This panel closes the rear of a welding robot's base and carries its connections. Positions are (across, up) in mm from the centre line at floor level, positive to the left seen from behind.

- Base: a milled iron face with an opening 202 wide, from 24 to 116 up. M5 threads at -110, 0 and 110 across, 16 and 126 up. Stay within 236 mm width, and between 7 and 137 up.
- Two multipole connectors at (-34, 72) and (-86, 72), bodies 23 x 63, each with M4 screws 41 above and below centre.
- M12 fittings at (75, 101), (9, 72) and (9, 41).
- Welding terminal, 350 A, at (75, 52): 26 mm insulating boss, M6 bolts 20 to each side, M4 screws at ±27 across and ±23 up.
- M4 threads for options at (25, 92), (25, 28), (-7, 28) and (-60, 28).

Plugs get pulled hard and kicked. 1,500 a year.

Everything here is a hole in one flat face, so I cut the panel from sheet by laser. A change of connector then costs a new cutting file and no tool.

The sheet is 4 mm S235. That gives the M4 screws of the connectors a thread as deep as their diameter, and those of the insulator 3.2 mm, with no nuts to hold inside the box, and it resists a kick. The plate is 234 x 125 mm with 6 mm corners, and overlaps the base's opening by at least 15 mm all round.

The connector windows are 24 x 64 mm, half a millimetre clear of the bodies on each side. The terminal's hole is 28 mm, so 1 mm stays free round its insulating boss. The M12 fittings get 12.4 mm holes. The threads are tapped in a jig after cutting, and the panel is painted black. Painted all over, it would have no sure earth, though the connector at (-34, 72) carries the motors' 200 V. So I have the threads masked before painting and, on both faces, a 12 mm spot round each of the six M5 holes: the screws' heads then bear on bare metal and bond the panel to the earthed base. I ask the base's designer to keep paint off its milled face and its M5 threads. A film of grease at fitting keeps rust from the spots.

The terminal's two M6 bolts are screwed into the panel as well. Behind the outer one, at 95 across, a nut's corners would reach 100.8, and the opening's edge at 101 is cast and can stray by a millimetre or more, so the nut could hold the panel off its face. The bolt's bare end reaches only 98, which leaves 3 mm. Its thread in the panel is 4 mm deep, where a thin M6 nut has 3.2 mm. The two nuts go from the parts list.

The model, in build123d:

```python
"""Connector panel, lying flat: x is across and y is up, from the brief's datum. Its outer face is at z = 0 and the base's side at z = 4, so from above it is seen from inside the base."""

import math
from collections import namedtuple
from build123d import *

FLOOR = Location()
FRONT, REAR = Plane.YZ.location, Plane(origin=(0, 0, 0), x_dir=(0, 1, 0), z_dir=(-1, 0, 0)).location
PANEL_THICK = 4
CLEARANCE = {3: 3.4, 4: 4.5, 5: 5.5, 6: 6.6, 8: 9, 10: 11, 16: 18}


def spots(frame, points):
    return [frame * Pos(u, v) for u, v in points]


def four(u, v, centre=(0, 0)):
    return [(centre[0] + a * u, centre[1] + b * v) for a, b in ((1, 1), (-1, 1), (-1, -1), (1, -1))]


def level(z):
    """A sketch plane seen from above: x, y."""
    return Pos(0, 0, z)


def across(x):
    """A sketch plane seen from +x: y, z."""
    return Pos(x, 0, 0) * FRONT


def outline(corners, radius=0):
    """A face from corners (u, v) or (u, v, own radius)."""
    if sum(a[0] * b[1] - a[1] * b[0] for a, b in zip(corners, corners[1:] + corners[:1])) < 0:
        corners = corners[::-1]
    points, ends = [Vector(c[0], c[1]) for c in corners], []
    for k, p in enumerate(points):
        a, b = (points[k - 1] - p).normalized(), (points[(k + 1) % len(points)] - p).normalized()
        r, half = corners[k][2] if len(corners[k]) > 2 else radius, math.acos(a.dot(b)) / 2
        reach = r / math.tan(half)
        ends.append((p + a * reach, p + (a + b).normalized() * (r / math.sin(half) - r), p + b * reach))
    edges = []
    for k, (start, middle, end) in enumerate(ends):
        edges += [Edge.make_three_point_arc(start, middle, end)] if (end - start).length > 1e-6 else []
        edges.append(Edge.make_line(end, ends[(k + 1) % len(ends)][0]))
    return Face(Wire(edges))


def patch(u0, u1, v0, v1, radius=0):
    return outline([(u0, v0), (u1, v0), (u1, v1), (u0, v1)], radius)


def disc(radius, centre=(0, 0)):
    return Face(Wire.make_circle(radius, Plane((*centre, 0))))


def prism(face, plane, height, draft=0, edge=0):
    """An extrusion off a sketch plane, either way, with draft and a rounded far edge."""
    solid = Solid.extrude_taper(face, (0, 0, abs(height)), draft) if draft else Solid.extrude(face, (0, 0, abs(height)))
    if edge:
        solid = solid.fillet(edge, solid.faces().sort_by(Axis.Z)[-1].edges())
    return (solid if height > 0 else solid.mirror(Plane.XY)).moved(plane)


def rod(plane, diameter, z0, z1):
    return Solid.make_cylinder(diameter / 2, abs(z1 - z0)).moved(plane * Pos(0, 0, min(z0, z1)))


def cut(*tools):
    add(list(tools), mode=Mode.SUBTRACT)


Screws = namedtuple("Screws", "name body size length grip places standard", defaults=["ISO4762"])
PANEL_X = -268
PANEL_FACE = PANEL_X - PANEL_THICK
PANEL_AT = across(PANEL_FACE)
SOCKETS_AT = [Pos(PANEL_FACE, y, 72) * REAR for y in (-34, -86)]
PORT_AT, TERMINAL_AT = (Pos(PANEL_FACE, 75, z) * REAR for z in (101, 52))
GAS_IN = Pos(PANEL_FACE, 9, 72) * REAR
SPARE_PORT = Pos(PANEL_FACE, 9, 41) * REAR
PANEL_SCREWS = Screws("Panel screw", "base", 5, 10, PANEL_THICK, [Pos(PANEL_FACE, y, z) * REAR for y in (-110, 0, 110) for z in (16, 126)])  # each in a 12 mm spot free of paint, for the earth
SOCKET_SCREWS = Screws("Socket screw", "base", 4, 8, 4, [p for s in SOCKETS_AT for p in spots(s * level(4), [(0, 41), (0, -41)])])
TERMINAL_SCREWS = Screws("Terminal screw", "base", 6, 16, 6, spots(TERMINAL_AT * level(6), [(-20, 0), (20, 0)]), "ISO4017")  # into the panel, since a nut could meet the opening's edge
INSULATOR_SCREWS = Screws("Insulator screw", "base", 4, 10, 6.8, spots(TERMINAL_AT * level(6.8), four(27, 23)))  # on bosses, so that the tips stay within the panel
BLANK_SCREWS = Screws("Blank screw", "base", 4, 5, 0, [Pos(PANEL_FACE, y, z) * REAR for y, z in ((25, 92), (25, 28), (-7, 28), (-60, 28))])  # they shut the holes of options


def flat(face, thick, frame, *screw_sets, tapped_sets=(), windows=()):
    """A laser-cut plate that lies on its frame, with clearance holes, tapped holes and windows."""
    with BuildPart() as p:
        add(prism(face, FLOOR, thick))
        for screws, sizes in [*((s, CLEARANCE[s.size]) for s in screw_sets), *((s, s.size) for s in tapped_sets)]:
            cut(*(rod(frame.inverse() * at, sizes, 5, -30) for at in screws.places))
        for window in windows:
            cut(prism(window, FLOOR, thick))
    return p.part


def seen(frame, place):
    return tuple((frame.inverse() * place).position)[:2]


sockets = [patch(u - 12, u + 12, v - 32, v + 32, 3) for u, v in (seen(PANEL_AT, at) for at in SOCKETS_AT)]
ports = [disc(6.2, seen(PANEL_AT, at)) for at in (PORT_AT, GAS_IN, SPARE_PORT)] + [disc(14, seen(PANEL_AT, TERMINAL_AT))]

result = flat(patch(-117, 117, 9, 134, 6), PANEL_THICK, PANEL_AT, PANEL_SCREWS, tapped_sets=[SOCKET_SCREWS, TERMINAL_SCREWS, INSULATOR_SCREWS, BLANK_SCREWS], windows=sockets + ports)
```
